In a small air gripper this piston drives a toothed rack 12.4 mm up and down a greased 25 mm bore, 60 times a minute, with 344 N at 0.7 MPa. Measured down from its top face, where the rack's 10 mm neck and a flat 22.5 mm bumper sit, it takes the rack's 7.95 mm spigot, 4 mm long with a 6 x 1 O-ring, and an M4 x 10 cap screw from below; it also carries a 21 x 2 O-ring and a rubber magnet ring 24.4 x 20 x 3, and must end above a cap 13.2 mm down, leaving free an air hole 12 mm down. A tool must hold it from below at a known angle while the rack is timed, and 1,500 are needed a year.

Turning suits a round part with this many grooves, and hard-anodised 6061 keeps it light and fit to slide if it touches the bore.

It is 11 mm long, which keeps it 1 mm above the air hole's centre. The 24.8 mm land carries the seal in a 21.4 mm groove: 1.8 mm of room for a 2 mm cord, a squeeze of 10 per cent, low enough for a running seal. Above the land a 23 mm collar lets the magnet stretch over it into its own groove.

The spigot's socket is 4.3 mm deep, so the rack seats on the top face and not on the socket's floor. A 2.5 mm web remains between socket and screw head. Two 3 mm holes in the underside, 15 mm apart, take the pins of the timing tool.

The model, in CadQuery:

```python
"""Piston, with its underside at z = 0; the top face, from which its neighbours are measured down, is at z = 11."""

import cadquery as cq

LEAD = 0.3
BORE_D = 25
PISTON_SEAL_GROOVE = (21.4, 2, 2.7)
PISTON_D = 24.8
PISTON_L = 11
COLLAR_D = 23
MAGNET_GROOVE = (20, 6.3, 3.2)
PIN_HOLE_X, PIN_HOLE_D, PIN_HOLE_DEPTH = 7.5, 3, 3  # two holes in line with the tooth rows, for the assembly tool
SOCKET_D, SOCKET_DEPTH = 8, 4.3
BOLT_CLEAR = 4.5
BOLT_HEAD_D = 8
BOLT_HEAD_DEPTH = 4.2


def groove_ring(groove, mouth_d):
    """The ring that a groove takes away, from its floor out to mouth_d."""
    d, start, width = groove
    return cq.Workplane("XY", origin=(0, 0, start)).circle(mouth_d / 2).circle(d / 2).extrude(width)


r, collar, land_top = PISTON_D / 2, COLLAR_D / 2, MAGNET_GROOVE[1]
piston = (
    cq.Workplane("XZ")
    .polyline([
        (0, 0), (r - LEAD, 0), (r, LEAD), (r, land_top - LEAD), (r - LEAD, land_top), (collar, land_top),
        (collar, PISTON_L - LEAD), (collar - LEAD, PISTON_L), (0, PISTON_L)])
    .close()
    .revolve(360, (0, 0), (0, 1))
)
for groove in (PISTON_SEAL_GROOVE, MAGNET_GROOVE):
    piston = piston.cut(groove_ring(groove, BORE_D))

piston = (
    piston
    .faces(">Z").workplane(origin=(0, 0, 0))
    .cskHole(SOCKET_D, SOCKET_D + 2 * LEAD, 90, depth=SOCKET_DEPTH)
    .faces("<Z").workplane(origin=(0, 0, 0))
    .cboreHole(BOLT_CLEAR, BOLT_HEAD_D, BOLT_HEAD_DEPTH, depth=PISTON_L)
    .faces("<Z").workplane(origin=(0, 0, 0))
    .pushPoints([(-PIN_HOLE_X, 0), (PIN_HOLE_X, 0)])
    .cskHole(PIN_HOLE_D, PIN_HOLE_D + 2 * LEAD, 90, depth=PIN_HOLE_DEPTH)
)

result = piston
```
